A pleated bellows covers a guide rail along each side of a laser cutter. Its outer leg needs something to slide on, along the top of the side panel.

Datum: the panel's outer face, and its flat top, which is 3878 long in 2 mm sheet. The bellows' leg occupies the strip from 30 to 63 inward, and its lower edge runs 5 above the top. At the rear the bellows runs on 134 past the panel's end, with nothing under its outer leg there. Screws hold the panel down on a line 47 inward; their heads are 9.5 across and 2.75 high, and must stay reachable. A moving skirt sweeps past 6 above the top.

The bellows moves at up to 1.4 m/s and weighs little. Expect grinding dust. 600 a year.

The bellows' edge runs 5 above the panel and the skirt 6, so the track is exactly 5 high. That leaves the skirt 1 of clearance and lifts the pleats 2.25 over the screw heads.

A plain flat bar of 15 x 5 does the job. S235 bar comes straight and with smooth edges, so it needs little more than sawing to length. But its rear end can't stay square: the pleats slide on and off the bar there, and would catch on the sawn edge. So that end's upper edge has a bevel 3 deep and 10 long, with all burrs filed off, which leads a pleat that hangs up to 3 low back onto the bar. The front end has the same bevel, so one bar serves both sides and can't be welded on the wrong way round. It is stitch-welded to the panel and powder-coated with it.

Sideways it lies from 26 to 41 inward. The inner edge stays 1.25 clear of the screw heads, so a key still reaches them. The outer edge passes the bellows by 4. That gives the leg 11 of bearing width, ample for its weight. The bar runs the panel's full 3878, so the pleats meet no joint along the panel.

The model, in OpenSCAD:

```openscad
// Outer bellows track, drawn in its place on the machine's right side; the left one is the same bar.
// x runs outward from the machine's middle: the panel's outer face is at 1025.
// y runs from the machine's front to the rear, z up from the floor: the panel's top is at 620.

$fn = 96;

skin_z = [215, 620];  // side panels
seam = 1;  // gap between neighbouring panels, kept free at each end of the side panel
cabinet_y = 375;
rear_y = 4255;  // where the rear cover begins
way_z = [625, 695];
track_x = [984, 999];
track_t = way_z[0] - skin_z[1];  // the Y bellows' outer legs slide on flat bars, which flanges and skirts clear by a seam
track_bevel = [10, 3];  // length and depth, at both ends: the pleats slide on and off at the rear, and the left bar is turned round

function inset(span, by) = [span[0] + by, span[1] - by];

module block(x, y, z) {
    translate([x[0], y[0], z[0]])
        cube([x[1] - x[0], y[1] - y[0], z[1] - z[0]]);
}

hull() {
    block(track_x, inset([cabinet_y, rear_y], seam), [way_z[0] - track_t, way_z[0] - track_bevel[1]]);
    block(track_x, inset([cabinet_y, rear_y], seam + track_bevel[0]), [way_z[0] - track_t, way_z[0]]);
}
```
